The camera mount of a survey drone hangs from this part, which slides into keyholes under the aircraft. Datum: the centre of its underside; x to the left, the nose toward -y.

- Above: three mushroom studs at (-36, 0), (18, 31.2) and (25.5, -25.5). Each has a 10 mm foot, tapped M3.
- Below: the roll yoke, 16 mm wide along x, with M3 threads at (0, 13) and (0, -13).
- A strip of contact pads, 8 x 25.4 x 3 mm, centred at (32, 0) and long in y. It is flush below and stands proud above; its leads leave downward.
- The roll axis runs along y, 18.45 mm below. The pitch gear turning with it reaches 22 mm out in x and 10.6 mm above the axis, and rolls ±30°. The lugs of the pitch yoke reach 25 mm out and 8 mm up.
- Room: a 100 mm circle.
- Load: 1.4 kg, or about 60 N at touchdown.
- 200 a year.

Everything attaches to two parallel faces, so a flat disc does the job: 84 mm across, 1.5 mm thick, laser-cut from 6061, tumbled and anodised. It covers the studs' feet, which reach 41 mm from the centre.

Five 3.2 mm holes take the screws of the three studs and the yoke. The pad strip is bonded in a window of 8.2 x 25.6 mm, with 0.1 mm round it.

The moving parts below ask for two more openings. At 30° of roll the pitch gear's edge rises to 22 x 0.5 + 10.6 x 0.87 = 20.2 mm above the axis, but the plate's underside is at 18.45 mm. The yoke's lugs reach 19.4 mm. Two 19 mm holes, centred 16 mm to each side, let them swing in. This keeps the mount shallow without giving up roll angle, and 2.4 mm of metal remains between one hole and the pads' window.

The part in CadQuery (millimetres):

```python
"""Mount plate."""

from math import cos, radians, sin
import cadquery as cq

GLUE = 0.1  # bond line
CLEAR = {2: 2.2, 2.5: 2.7, 3: 3.2, 4: 4.3}  # ISO 273, fine
SHEET = 1.5
CONTACT_PITCH = 2.54
PAD_BLOCK = (8, 3)
KEY_R = 36
KEY_ANGLES = (180, 60, -45)
MOUNT_D = 84
MOUNT_WINDOW_X, MOUNT_WINDOW_D = 16, 19
MOUNT_POLES, MOUNT_CONTACT_X = 10, 32  # the slide into the keyholes wipes them on to their pads
YOKE_SCREWS = {"roll": 13, "pitch": 8}


def polar(r, angle):
    return r * cos(radians(angle)), r * sin(radians(angle))


def contact_window(poles, block):
    """Length and width of the hole that a row of contacts or pads is bonded in."""
    return poles * CONTACT_PITCH + 2 * GLUE, block[0] + 2 * GLUE


KEYS = [polar(KEY_R, a) for a in KEY_ANGLES]

plate = (
    cq.Workplane("XY")
    .circle(MOUNT_D / 2)
    .pushPoints([*KEYS, (0, YOKE_SCREWS["roll"]), (0, -YOKE_SCREWS["roll"])])
    .circle(CLEAR[3] / 2)
    .pushPoints([(MOUNT_WINDOW_X, 0), (-MOUNT_WINDOW_X, 0)])  # the pitch yoke's lugs and its wheel swing into these
    .circle(MOUNT_WINDOW_D / 2)
    .pushPoints([(MOUNT_CONTACT_X, 0)])
    .rect(*contact_window(MOUNT_POLES, PAD_BLOCK)[::-1])
    .extrude(SHEET)
)

result = plate
```
